- Latches a plug-in foam wing to an aircraft's body, two to a wing. Rods beside it carry bending; this piece only stops the wing from sliding off.
- Datum: centre of the latch, x outward into the wing.
- In the body, a catch has two sprung arms, 10.4 mm apart inside, in a slot for a piece 3 mm thick. Their lips begin at x = 3 mm and leave 8.8 mm between them at x = 3.8 mm.
- The catch should let go at 8 N, so that a wing comes off in a crash and by hand.
- The wing's foam begins 5 to 6 mm out. Its pocket must run at 45° to x, backward, as the wing's mould draws that way.
- Left and right wings are mirror images.
- 6,000 a year.

Two things matter: a shape that the sprung arms can ride over in both directions, and a hold in soft foam.

The head is a ring 10 mm across, 3 mm thick, with a 6 mm eye. Its round front spreads the arms on the way in. Behind, it narrows at 45° to a neck of 7.6 mm, so a firm pull spreads them again instead of tearing the wing.

At x = 7.5 mm the neck turns by 45° into a tail that follows the foam's pocket. Glue grips about 270 mm² of its two faces, so 8 N loads the foam with only 0.03 MPa. Three holes of 3 mm let the glue key through.

The piece is flat and the same on both faces. Turned over, it fits the other wing, so one nylon moulding serves all four places.

The model, in OpenSCAD:

```openscad
// Wing clip.

$fn = 96;

SPAR_SWEEP = 45;
CLIP_D = 10;
CLIP_EYE = 6;
CLIP_T = 3;
CLIP_SHOULDER = 3.1;
CLIP_NECK = 7.6;
CLIP_KINK = 7.5;
CLIP_TAIL = 16;
CLIP_KEY = 3;

module along_tail(reach) {
    translate([CLIP_KINK, 0])
        rotate(-SPAR_SWEEP)
            translate([reach, 0])
                children();
}

// It runs the way of the foam's pocket, at 45 degrees to x.
module clip_tail() {
    hull()
        for (reach = [0, CLIP_TAIL])
            along_tail(reach) circle(d = CLIP_NECK);
}

// A ring with 45 degree shoulders for the catch, on a pierced tail that the glue keys into. The left wing's are turned over.
module wing_clip() {
    side = [
        [0, CLIP_D / 2],
        [CLIP_SHOULDER, CLIP_D / 2],
        [CLIP_SHOULDER + (CLIP_D - CLIP_NECK) / 2, CLIP_NECK / 2],
        [CLIP_KINK, CLIP_NECK / 2]
    ];
    linear_extrude(height = CLIP_T, center = true)
        difference() {
            union() {
                circle(d = CLIP_D);
                polygon(concat(
                    [for (p = side) [p[0], -p[1]]],
                    [for (i = [len(side) - 1 : -1 : 0]) side[i]]
                ));
                clip_tail();
            }
            circle(d = CLIP_EYE);
            clip_keys();
        }
}

module clip_keys() {
    for (k = [1, 2, 3])
        along_tail(CLIP_TAIL * k / 3) circle(d = CLIP_KEY);
}

wing_clip();
```
